- A pair of these raises a satellite receiver with a built-in compass above a drone's electronics. The higher it stands, the less the compass is disturbed: leads with 70 A in hover run 27 mm below the deck.
- Deck: 2 mm sheet with 3.4 mm holes, 58 mm apart, open from below.
- Receiver: 50 mm across, 13 mm high, 35 g. Its two ears are 3 mm thick, 9 mm wide, with 3.4 mm holes at the same spacing.
- The canopy's inside is 96 mm above the deck at the receiver's edges, and may flex by a few millimetres.
- The blades pass up to 140 times a second; the posts should not resonate there.
- They must not be magnetic. They stand under the canopy, where some spray mist gets in.
- 400 a year.

Height comes first. From 96 mm I take 13 mm for the receiver and 5 mm for a flexing canopy, which leaves 78 mm.

The metal must not disturb a compass, so steel is out. I turn the post from 6061-T6 bar and tap it M3 at both ends. The threads are 9 mm deep, enough for a 10 mm screw through the deck below and through the receiver's ear above.

A diameter of 7 mm fits the 9 mm ears. It also settles the stiffness: as two upright cantilevers, the posts give 103 N/mm together at their tops, and 81 N/mm at the receiver's middle, 6.5 mm higher. With the receiver and their own share of mass, about 39 g, that is some 230 Hz, well over the 140 Hz of the blades. The deck's own flex will lower this, so it is to be tested on the craft.

Small chamfers of 0.3 mm take the burr off both ends, so that the post stands flat.

The part in CadQuery (millimetres):

```python
"""Receiver post."""

import cadquery as cq

TAP_DRILL = {3: 2.5, 4: 3.3, 5: 4.2, 6: 5.0}
RUN_OUT = 2.5  # a blind hole is drilled so much deeper than its thread
SPACER_D, SPACER_THREAD = 7, 9
GNSS_POST = 78


def tapped(body, face, size, depth):
    """A blind thread with the drilled hole beyond it."""
    return (
        body.faces(face).workplane().hole(size, depth)
        .faces(face).workplane().hole(TAP_DRILL[size], depth + RUN_OUT)
    )


length = GNSS_POST

spacer = (
    cq.Workplane("XY")
    .circle(SPACER_D / 2)
    .extrude(length)
    .edges("%CIRCLE")
    .chamfer(0.3)
)
spacer = tapped(spacer, "<Z", 3, SPACER_THREAD)
spacer = tapped(spacer, ">Z", 3, SPACER_THREAD)

result = spacer
```
